Grip for a robot vacuum's two drive wheels, on hard floors, short carpet and the rounded edges of 12 mm door sills, has to come from a ring that is replaceable and neither slips round nor walks off its rim. The rim is 17 mm wide and 28.5 mm in radius at its middle, falling by 0.1 mm toward both edges, with 16 keys of 5 x 5 mm, 0.9 mm high, evenly spaced round its middle; its axis must ride 32.5 mm above the floor, and there is 19 mm of width between the fixed walls on either side. Each wheel carries 12.5 N and drives with up to 0.45 N m; 60,000 rings a year.

Natural rubber grips smooth floors and stretches over the rim without tearing. It is moulded, because the inside needs pockets and the outside a tread.

The bore is 0.5 mm smaller in radius than the rim, roughly 2 % of stretch, which holds the ring without glue. Sixteen pockets take the rim's keys. At peak torque they share 0.45 / 0.0285 = 16 N, 1 N each on 4.5 mm² of side face, so the ring can't creep round. Since the pockets are closed toward both edges, it can't walk off sideways either.

The tread is 1.7 mm high, in two rows of 16 blocks set half a pitch apart. A block is about 6.2 mm long and half a pitch 6.3 mm, so one row or the other is nearly always under the axle and the wheel doesn't thump. Under the tread 2.4 mm of rubber remain, and 1.5 mm over the pockets. The width equals the rim's 17 mm.

The ring is moulded at 32.1 mm in radius, because rubber keeps its volume and the stretch pushes the tread out. On the rim it grows to √(32.1² + 28.5² - 28²) = 32.5 mm, the height that the axis needs, less the little that the load flattens. Moulded at 32.5 mm, it would grow to 32.9 mm and lift the axis by 0.4 mm.

The model, in CadQuery:

```python
"""Tyre. Two staggered rows of blocks; it is stretched onto the wheel, whose keys lie in its pockets."""

import math

import cadquery as cq

SIDES = (1, -1)  # toward +z and -z from the ring's middle plane
DRAFT = 0.6  # degrees, on the bore, which narrows from both edges to the middle
TYRE_R = 32.1  # as moulded; stretched onto the rim, it grows to 32.5
TYRE_W = 17
TREAD_H = 1.7
TREAD_BLOCKS = 16
RIM_R = 28.5
TYRE_STRETCH, TYRE_KEYS, TYRE_KEY_L, TYRE_KEY_W, TYRE_KEY_H = 0.5, 16, 5, 5, 0.9


def tyre_keys(r):
    """Keys round the rim's middle, which stand on radius r."""
    return (
        cq.Workplane("XY")
        .polarArray(r, 90 / TYRE_KEYS, 360, TYRE_KEYS)
        .rect(2 * TYRE_KEY_H, TYRE_KEY_L)
        .extrude(TYRE_KEY_W / 2, both=True)
    )


half, base = TYRE_W / 2, TYRE_R - TREAD_H


def tread(row, s):
    """One row of blocks on its half of the ring, still without the bore."""
    height = TREAD_H + 0.6
    foot = 7.2 / 2
    top = foot - height / math.tan(math.radians(76))
    block = (
        cq.Workplane("XY")
        .polyline([(0, -foot), (height, -top), (height, top), (0, foot)])
        .close()
        .extrude(s * half)
        .val()
    )
    blocks = (
        cq.Workplane("XY")
        .polarArray(base - 0.3, row * 180 / TREAD_BLOCKS, 360, TREAD_BLOCKS)
        .eachpoint(lambda loc: block.moved(loc))
    )
    return (
        cq.Workplane("XY")
        .circle(base)
        .extrude(s * half)
        .union(blocks)
        .intersect(cq.Workplane("XY").circle(TYRE_R).extrude(s * half))
    )


bore_r = RIM_R - TYRE_STRETCH
waist_r = bore_r - half * math.tan(math.radians(DRAFT))
bore = (
    cq.Workplane("XZ")
    .polyline([(0, -half), (bore_r, -half), (waist_r, 0), (bore_r, half), (0, half)])
    .close()
    .revolve(360, (0, 0, 0), (0, 1, 0))
)

upper, lower = [tread(row, s) for row, s in enumerate(SIDES)]
tyre = upper.union(lower).cut(bore).cut(tyre_keys(bore_r))

result = tyre
```
